Design the piece that spaces the strings and sets their height at the head end of a guitar neck.

Datum: the neck's flat face, at the end of the fingerboard. The piece sits on a ledge 5 mm long and 43 mm wide, against the fingerboard's end. Behind the ledge the head falls away at 13 degrees. The fingerboard is 6 mm thick at its middle, cambered to 305 mm radius, and its frets stand 1.1 mm high.

Six strings, 7 mm apart and centred: 0.25, 0.33, 0.43, 0.66, 0.91 and 1.17 mm, treble to bass. Their undersides must pass 0.3 mm above the line of the frets. Behind the piece they spread outward to their tuning posts: the outer two by about 4 degrees, the next two by 7 and the middle two by 9. Each pulls up to 100 N and slides a little whenever it is tuned. It must not stick, buzz or jump out.

We build 120 guitars a year, one piece in each. It should look pale, like ivory.

A string turned through 13 degrees at 100 N presses with about 23 N on a very narrow floor, and it has to slide. Ivory-coloured phenolic laminate is hard enough and mills cleanly. I saw blanks and mill the rest.

The block fills the ledge, 5 x 43 mm. Its top is cambered with the fingerboard and stands 8.3 mm above the neck at the middle. The slot floors lie 0.9 mm lower, at 7.4 mm, which is the fret height of 7.1 mm plus the 0.3 mm asked for.

Slots are 0.4, 0.4, 0.5, 0.75, 1 and 1.25 mm wide with round bottoms, a little over each string, so none is pinched. Each floor falls at 4 degrees from the front edge, so the string leaves from a definite point and doesn't buzz. It then curves on a 30 mm radius to the head's 13 degrees, without a corner in the floor to catch a winding.

The walls have no such corner either. In a straight slot each string would bend outward over the sharp back edge, the middle two by 9 degrees and with up to 16 N, and could stick there. So each slot, walls and floor together, curves toward the string's post over the whole 5 mm. It starts straight at the front, which keeps the strings 7 mm apart. At the back it has turned by 10 degrees for the middle two, 8 for the next two and 5 for the outer two, and lies 0.43, 0.34 and 0.21 mm further out. That is about a degree more than each string turns, so the string leaves the wall before the edge. Small ball-ended cutters follow the curve; the thinnest slots are 0.4 mm wide and 1.7 mm deep at the back.

CAD program (CadQuery, mm):

```python
"""Nut."""

from math import cos, radians, sin, sqrt
import cadquery as cq

SCALE = 636
HEAD_ANGLE = 13
NUT_W = 43
NUT_T = 5
BOARD_T = 6
CAMBER_R = 305
FRET_H = 1.1
NUT_PITCH = 7
NUT_CLEAR = 0.3
NUT_SINK = 0.9
NOTCH_W = (0.4, 0.4, 0.5, 0.75, 1, 1.25)  # round-bottomed slots, a little over each gauge
NOTCH_FALL, NOTCH_R = 4, 30  # their floors fall from the nut's front edge, and curve on down to the head's angle
NOTCH_LEAN = (-0.5, -0.8, -1, 1, 0.8, 0.5)  # tilts these curves toward the posts: at the back the slots have turned 5, 8 and 10 degrees outward


def sag(y):
    return CAMBER_R - sqrt(CAMBER_R ** 2 - y ** 2)


def six(pitch):
    return [(k - 2.5) * pitch for k in range(6)]


def camber(top, length=3 * SCALE):
    return (
        cq.Workplane("YZ", origin=(0, 0, BOARD_T - CAMBER_R))
        .circle(CAMBER_R + top - BOARD_T)
        .extrude(length / 2, both=True)
    )


NUT_TOP = BOARD_T + FRET_H + NUT_CLEAR + NUT_SINK
NOTCH_X = -NOTCH_R * sin(radians(NOTCH_FALL))
NOTCHES = [(y, NUT_TOP - NUT_SINK - sag(y) - NOTCH_R * cos(radians(NOTCH_FALL))) for y in six(NUT_PITCH)]  # with NOTCH_X, points on the axes of the floors' curves

nut = (
    cq.Workplane("XY")
    .box(NUT_T, NUT_W, 2 * BOARD_T, centered=(False, True, False))
    .intersect(camber(NUT_TOP))
)
for (y, z), wide, lean in zip(NOTCHES, NOTCH_W, NOTCH_LEAN):
    notch = (
        cq.Workplane("YZ")
        .moveTo(0, NOTCH_R + NUT_T / 2)
        .slot2D(NUT_T, wide, 90)
        .revolve(3 * HEAD_ANGLE, (0, 0, 0), (1, lean, 0))
        .rotate((0, 0, 0), (0, 1, lean), -HEAD_ANGLE)  # the cut begins ahead of the nut
        .rotate((0, 0, 0), (0, 1, 0), NOTCH_FALL)  # and runs straight, seen from above, at the front edge
        .translate((NOTCH_X, y, z))
    )
    nut = nut.cut(notch)

result = nut
```
